Each of a drone's four hollow plastic legs ends in an oblong face, 5.2 x 6.4 mm with 2.5 mm corners, and needs something soft between it and the ground. The mouth of the bore in that face is 3.0 x 4.2 mm. At 3 mm depth it has widened to about 3.2 x 4.5 mm in the two long legs, and to 3.6 x 5.2 mm in the two short ones. The long legs hold an antenna that starts 4 mm above the mouth. One piece should suit all four legs, be pushed in by hand and stay in outdoors; 200,000 are needed a year. A hard landing puts 13 N on a single foot.

Silicone stays soft in cold and sun, and it can be squeezed through a mouth smaller than itself. That saves glue, so the pad is a single pressed piece.

The sole copies the leg's 5.2 x 6.4 mm end and is 1.4 mm thick. Its sides taper by 6° and its lower edge is rounded by 0.6 mm, so there is no sharp lip to catch and peel the pad off.

The stem is 3.6 x 4.8 mm, which is 0.6 mm more than the mouth each way. In the short legs it swells again behind the mouth. In the long ones the bore widens less, and the stem stays squeezed along its whole length. It is 3 mm long when free. Silicone keeps its volume, though: the stem's 14.8 mm² is squeezed into a bore of 10.9 mm² at the mouth and 12.8 mm² at its inner end, so in the long legs it grows to about 3.75 mm. It then ends only about 0.25 mm below the antenna, which clears as drawn, but 0.1 mm more on each of the stem's three sizes would close that gap. The stem should therefore be shortened to 2.5 mm: in the long legs it then grows to about 3.2 mm and stays 0.8 mm clear, and in the short ones it still swells behind the mouth.

CAD program (build123d, mm):

```python
"""Foot pad. Its stem swells again behind the leg's narrow mouth."""

import math
from build123d import *

DRAFT = 1.0
LEG_TIP = (5.2, 6.4)
LEG_WALL = 1.1
PAD_T = 1.4
PAD_STEM = 3


def oblong(width, length, radius=0, at=(0, 0), angle=0):
    with BuildSketch() as sketch:
        with Locations(at):
            RectangleRounded(width, length, radius, rotation=angle) if radius else Rectangle(width, length, rotation=angle)
    return sketch.sketch


def rise(sketch, z0, z1, angle=DRAFT, mode=Mode.ADD):
    """Extrudes a plan sketch from z0 to z1, narrowing by the draft angle on the way."""
    way = (0, 0, math.copysign(1, z1 - z0))
    with BuildPart() as feature:
        extrude(Pos(0, 0, z0) * sketch, abs(z1 - z0), dir=way)
        if angle:
            draft(feature.faces().filter_by(Axis.Z, reverse=True), Plane((0, 0, z0), z_dir=way), angle)
    add(feature.part, mode=mode)


with BuildPart() as part:
    rise(oblong(*LEG_TIP, 2.5), 0, -PAD_T, 6)
    fillet(part.edges().group_by(Axis.Z)[0], 0.6)
    rise(oblong(*(size - 2 * LEG_WALL + 0.6 for size in LEG_TIP), 1.7), 0, PAD_STEM, 0)

result = part.part
```
